A spin coater's spindle hangs from a plate on four columns. On these alone its 2.5 kg would swing at about 135 Hz, and top speed is 133 Hz. Design a brace that ties the plate to the cabinet. Measure from the spindle's axis and the plate's underside, with y to the rear.

- It lies between the plate and the 14 mm columns at x, y = ±42, whose M5 screws pass through it.
- The spindle's body is 68 mm across.
- Side walls: inner faces at x = ±113.5; 5 mm holes at y = -40 and 70, 11 mm down. They are lowered on after the brace is in, which leaves little reach behind them.
- Rear wall: inner face at y = 113; 5 mm holes at x = ±80, 9.5 mm up.
- Keep clear of corner flanges (behind y = 97, beyond x = ±109), hatch nuts on the rear wall (up to 5 mm below the plate), a pipe in front of y = -83 and a round pan on the spindle's axis (217 mm across, from 10 mm up).
- Dry; 120 a year.

A sheet is stiff in its own plane, so a flat web between plate and walls stops the swing with little weight. It is 1.5 mm galvanised steel, laser-cut and folded, and needs no further coating in this dry place.

Both sides fold down by 18 mm to meet the side walls. They end at y = 95, ahead of the corner flanges. The web is 226.2 mm wide over these folds, which leaves 0.4 mm a side for lowering the walls past it. Behind, it narrows to 200 mm to pass between the corner flanges. The rear edge folds up, because a fold downward would meet the hatch nuts. No wall holds the front edge, so a 10 mm lip stiffens it.

Six 5.4 mm holes take clinched M4 nuts, since a loose nut at the sides is hard to hold once those walls are on. The 70 mm opening clears the spindle by 1 mm all round.

With the brace the resonance is estimated at 235 Hz, still to be tested.

The model, in OpenSCAD:

```openscad
// Spindle brace. Clamped between pillars and motor plate and screwed to three walls,
// so that the spindle's rocking resonances lie above its top speed.
// Here z counts from the bench; the plate's underside is at PLATE_Z = 157

$fn = 96;
eps = 0.01;

BOTH = [-1, 1];
CLEAR_5 = 5.5;
CLINCH_HOLE_4 = 5.4;
WIDTH = 230;
HALF = WIDTH / 2;
FOOT_H = 15;
SHEET = 1.5;  // every inside bend radius is one thickness
CHASSIS_T = 2;
CHASSIS_FLANGE = 18;
FLANGE_HOLE = 11;
FOLD_PLAY = 0.4;  // a side, for powder and folds where one folded piece lies in another
FLOOR_Z = FOOT_H + CHASSIS_T;
BODY_D = 68;
PILLAR_L = 138.5;
PILLAR_PITCH = 84;
BRACE_FRONT = -55;
BRACE_LIP = 10;
BRACE_REAR_W = 200;
BRACE_SCREW_X = 80;
BRACE_SCREW_Y = [-40, 70];
BRACE_Z = FLOOR_Z + PILLAR_L;
PLATE_Z = BRACE_Z + SHEET;

side = HALF - SHEET - FOLD_PLAY;
rear = HALF - CHASSIS_T;
first = BRACE_FRONT + 2 * SHEET;
last = HALF - CHASSIS_FLANGE - 2;

// A hole through one sheet, whose outer face is at z = 0.
module hole(d) {
    translate([0, 0, -SHEET - eps])
        cylinder(d = d, h = SHEET + 2 * eps);
}

function arc(r, from, to, steps = 24) =
    [for (k = [0 : steps])
        let (a = from + (to - from) * k / steps)
        [-2 * SHEET + r * cos(a), 2 * SHEET + r * sin(a)]];

// A bend and its leg. The sheet runs up to it along +x and turns to +z;
// the middle of the sharp outside edge is at the origin. leg: outside length.
module flange(width, leg) {
    rotate([90, 0, 0])
        linear_extrude(width, center = true)
            polygon(concat(
                [[-2 * SHEET - eps, 0]],
                arc(2 * SHEET, -90, 0),
                [[0, leg], [-SHEET, leg]],
                arc(SHEET, 0, -90),
                [[-2 * SHEET - eps, SHEET]]
            ));
}

module sheet() {
    translate([0, 0, BRACE_Z])
        linear_extrude(SHEET) {
            translate([-side + 2 * SHEET, first])
                square([2 * side - 4 * SHEET, last - first]);
            translate([-BRACE_REAR_W / 2, first])
                square([BRACE_REAR_W, rear - 2 * SHEET - first]);
        }
}

difference() {
    union() {
        sheet();

        // front lip, down
        translate([0, BRACE_FRONT, PLATE_Z])
            rotate([0, 0, -90])
                mirror([0, 0, 1])
                    flange(2 * side - 4 * SHEET, BRACE_LIP);

        // rear flange, up
        translate([0, rear, BRACE_Z])
            rotate([0, 0, 90])
                flange(BRACE_REAR_W, CHASSIS_FLANGE);

        // side flanges, down
        for (i = BOTH)
            translate([i * side, (first + last) / 2, PLATE_Z])
                rotate([0, 0, i > 0 ? 0 : 180])
                    mirror([0, 0, 1])
                        flange(last - first, CHASSIS_FLANGE);
    }

    // spindle body
    translate([0, 0, PLATE_Z])
        hole(BODY_D + 2, $fn = 192);

    // pillar screws
    for (i = BOTH, j = BOTH)
        translate([i * PILLAR_PITCH / 2, j * PILLAR_PITCH / 2, PLATE_Z])
            hole(CLEAR_5);

    // clinch nuts in the side flanges
    for (i = BOTH, y = BRACE_SCREW_Y)
        translate([i * side, y, PLATE_Z - FLANGE_HOLE])
            rotate([0, i * 90, 0])
                hole(CLINCH_HOLE_4);

    // clinch nuts in the rear flange
    for (i = BOTH)
        translate([i * BRACE_SCREW_X, rear, BRACE_Z + FLANGE_HOLE])
            rotate([-90, 0, 0])
                hole(CLINCH_HOLE_4);
}
```
